The painted sheet cover of a washing robot gets a supply hose dragged across its top all day, and we want a replaceable surface there that takes the rubbing. The cover's top is closed and flat for 542 mm by 274 mm, and bends down beyond that; take its centre as datum, x forward and y left. A water column with an M12 stud and a 25 mm foot stands on the panel at x 188, y −115 and is clamped through both sheets. The cover may be drilled, and its underside can be reached while it is off the machine. It works in sun, water and grit. 200 a year.

This is a wear sheet, so it needs no strength of its own: the cover backs it everywhere. I use 1 mm 5052, laser-cut flat and left bare, so there is no paint to rub through. At 542 × 274 mm it covers the flat right up to the bends. Its corners have a 3 mm radius.

A loose edge would catch the hose. Six M4 studs therefore sit near the long edges, 122 mm either side of the middle, pressed into 4 mm holes with their heads flush on top and nuts under the cover. Four M5 screws hold the forward middle part, at x 42 and 192. Their heads do stand proud, but they come out from above.

The 12.5 mm hole at x 188, y −115 passes the column's stud, and the column's foot clamps the sheet there too.

The part in FreeCAD (millimetres):

```python
"""Top panel. It lies on the closed top of the cover."""

import FreeCAD as App
import Part
from FreeCAD import Vector

SENSOR_D = 18
CLEAR = {3: 3.4, 4: 4.5, 5: 5.5, 6: 6.6, 8: 8.2, 10: 10.5, 12: 12.5, SENSOR_D: 18.5}
PANEL, PANEL_T, PANEL_SCREWS = (542, 274), 1, [(x, y) for x in (42, 192) for y in (-58, 58)]
PANEL_STUDS = [(x, y) for x in (-256, -90) for y in (-122, 122)] + [(256, y) for y in (-122, 122)]  # flush on top
COLUMN = (188, -115)


def holes(shape, places, d, depth):
    return shape.cut([Part.makeCylinder(d / 2, depth, Vector(x, y, z - depth)) for x, y, z in places])


def on_top(points, z):
    return [(x, y, z) for x, y in points]


panel = Part.makeBox(*PANEL, PANEL_T, Vector(-PANEL[0] / 2, -PANEL[1] / 2, 0))
corners = [e for e in panel.Edges if abs(e.CenterOfMass.z - PANEL_T / 2) < 1e-6]
panel = panel.makeFillet(3, corners)
panel = holes(panel, on_top(PANEL_SCREWS, PANEL_T), CLEAR[5], PANEL_T)
panel = holes(panel, on_top(PANEL_STUDS, PANEL_T), 4, PANEL_T)
panel = holes(panel, on_top([COLUMN], PANEL_T), CLEAR[12], PANEL_T)

result = panel
Part.show(result)
```
